Subject: inner half of a wheel gearbox for a toy, which also holds the motor.

All sizes in mm: x along the wheel axle, outward; (y, z) from the axle.
- Case: meets the lid at x 24. Outline (−15, −19), (22, −19), (31, −8), (31, 22), (2, 22), (−15, 8), walls 1.6. Posts with 1.7 holes at (−8, −13.8) and (25.6, 16.6).
- Motor: axis (14.5, −13.4), front face at x 22.4, body toward −x. It is 20.1 across, with flats 15.1 apart above and below, and a front boss 6.1 wide. Its pinion, 6.25 across, is already on the shaft when the motor is pushed in. The motor is 25 long, and a rib of the robot's base stands 0.1 behind its rear end. Stall torque is 3.7 N mm.
- Axle: 3 mm, ends at x 22.5. The wheel is later pressed on from outside, with an anvil behind this lid.
- Gear pins: 2 mm, end at x 23, at (17.7, −1.3) and (11.1, 9.3). Their gears start at x 24.4 and 27.
- The robot's base grips the box from x 22.25.

Yearly need: 200,000. Grease inside must not leak.

The lid closes the grease in, carries three shaft ends and keeps a motor from turning. Acetal suits the axle's bore, and a two-plate mould parted at the inner face forms everything along x.

The plate is 1.6 mm thick, from x 22.4 to 24, with the case's outline. Two lips reach 0.9 mm into the case, 0.2 mm from its walls, and limit the lid's shift fore and aft. The gear pins centre it more closely, with 0.05 mm of play in their seats.

The motor is pushed into a socket 12 mm deep with walls of 1.4 to 1.6 mm. The socket follows the motor's flats, so they take the torque. It is a loose fit, 0.06 mm a side at its floor, but the base's rib keeps the motor from sliding out, so no motor screws are needed. A 6.8 mm hole passes the motor's boss and its 6.25 mm pinion.

A cap 1.8 mm thick closes the axle's bore. When the wheel is pressed on, the axle's end bears on this cap and the anvil backs it, so the force does not bend the plate. The pins end in blind seats of 2.05 mm, whose posts stop 0.2 mm short of the gears.

CAD program (OpenSCAD, mm):

```openscad
// Gearbox lid, built along z: the program's x, y and z are the brief's y, z and x.

$fn = 96;
eps = 0.001;

DRAFT = 1.2;
PIN_DRAFT = 0.6;
SMALL_SCREW_CLEAR = 2.5;
LEAD_IN = 0.4;  // chamfer of sockets, pockets and bores
MOTOR_D = 20.1;
MOTOR_FLATS = 15.1;
MODULE = 0.5;
PINION_TEETH = 10;
DRIVE_TEETH = 40;
OUTPUT_TEETH = 48;
PIN_D = 2;
PIN_LONG = 12;
PIN_BOSS = 4;
AXLE_BORE = 3.15;
THRUST_CAP = [6.4, 1.8];  // closes the lid behind the axle
CASE_OUTLINE = [[-15, -19], [22, -19], [31, -8], [31, 22], [2, 22], [-15, 8]];
CASE_SCREWS = [[-8, -13.8], [25.6, 16.6]];
CASE_WALL = 1.6;
LID_X = 22.4;
CASE_X = 35;
TRAIN_ANGLES = [40, -58, -105];
GEAR_X = [24.4, 27, 29.6];

function toward(start, length, angle) = start + length * [cos(angle), sin(angle)];

// From a pinion's axis to that of its wheel.
function centres(teeth) = MODULE * (PINION_TEETH + teeth) / 2;

SECOND_GEAR = toward([0, 0], centres(OUTPUT_TEETH), TRAIN_ANGLES[0]);
FIRST_GEAR = toward(SECOND_GEAR, centres(DRIVE_TEETH), TRAIN_ANGLES[1]);
DRIVE_MOTOR = toward(FIRST_GEAR, centres(DRIVE_TEETH), TRAIN_ANGLES[2]);

rim = LID_X + CASE_WALL;

// Points its children from start to end along z.
module along(start, end) {
    translate([0, 0, start])
        mirror([0, 0, end < start ? 1 : 0])
            children();
}

// A convex outline extruded along z; it narrows by the draft, or widens if that is negative.
module pad(start, end, draft = DRAFT) {
    long = abs(end - start);
    along(start, end)
        hull() {
            linear_extrude(eps)
                children();
            translate([0, 0, long - eps])
                linear_extrude(eps)
                    offset(delta = -long * tan(draft))
                        children();
        }
}

// A round boss or hole along z, d across at its start.
module post(at, d, start, end, draft = 0) {
    long = abs(end - start);
    translate(at)
        along(start, end)
            cylinder(h = long, r1 = d / 2, r2 = d / 2 - long * tan(draft));
}

// The chamfer of a hole that runs from its mouth that way along z.
module lead_in(at, d, mouth, way, size = LEAD_IN) {
    post(at, d + 2 * size + 0.2, mouth - way * 0.1, mouth + way * (size + 0.1), 45);
}

// A drafted prism round a 130 motor that stands along z.
module motor_pocket(at, grow, start, end, draft) {
    translate(at)
        intersection() {
            post([0, 0], MOTOR_D + 2 * grow, start, end, draft);
            pad(start, end, draft)
                square([40, MOTOR_FLATS + 2 * grow], center = true);
        }
}

// The pocket that a motor is pushed into, with its lead-in.
module motor_seat(at, floor_z, mouth) {
    way = sign(mouth - floor_z);
    grow = 0.06 + abs(mouth - floor_z) * tan(PIN_DRAFT) + LEAD_IN + 0.1;
    motor_pocket(at, 0.06, floor_z, mouth + way, -PIN_DRAFT);
    motor_pocket(at, grow, mouth + way * 0.1, mouth - way * (LEAD_IN + 0.1), 45);
}

difference() {
    union() {
        pad(rim, LID_X)
            polygon(CASE_OUTLINE);
        motor_pocket(DRIVE_MOTOR, 1.7, rim, LID_X - 12, 0.6);
        post([0, 0], THRUST_CAP[0], LID_X + eps, LID_X - THRUST_CAP[1], DRAFT);  // an anvil backs it while the wheel is pressed on
        post(SECOND_GEAR, PIN_BOSS, LID_X + 1, GEAR_X[1] - 0.2, DRAFT);
        post(FIRST_GEAR, PIN_BOSS, LID_X + 1, GEAR_X[0] - 0.2);
        // lips that limit the lid's shift
        for (lip = [[-13.2, -11.8, -6, 5], [27.6, 29.2, 7, 12]])
            pad(LID_X + 1, rim + 0.9)
                translate([lip[0], lip[2]])
                    square([lip[1] - lip[0], lip[3] - lip[2]]);
        for (at = [FIRST_GEAR, SECOND_GEAR])
            post(at, PIN_BOSS + 0.6, LID_X + eps, LID_X - 0.8, 10);
    }

    motor_seat(DRIVE_MOTOR, LID_X, LID_X - 12);

    // blind seats of the pins
    for (pin = [[FIRST_GEAR, GEAR_X[0]], [SECOND_GEAR, GEAR_X[1]]]) {
        post(pin[0], PIN_D + 0.05, CASE_X - PIN_LONG - 0.1, rim + 5);
        lead_in(pin[0], PIN_D + 0.05, pin[1] - 0.2, -1, 0.3);
    }

    post(DRIVE_MOTOR, 6.8, LID_X - eps, rim + 5);
    for (at = CASE_SCREWS)
        post(at, SMALL_SCREW_CLEAR, LID_X - eps, rim + 5);

    post([0, 0], AXLE_BORE, LID_X, rim + 5);
    lead_in([0, 0], AXLE_BORE, rim, -1, 0.3);
}
```
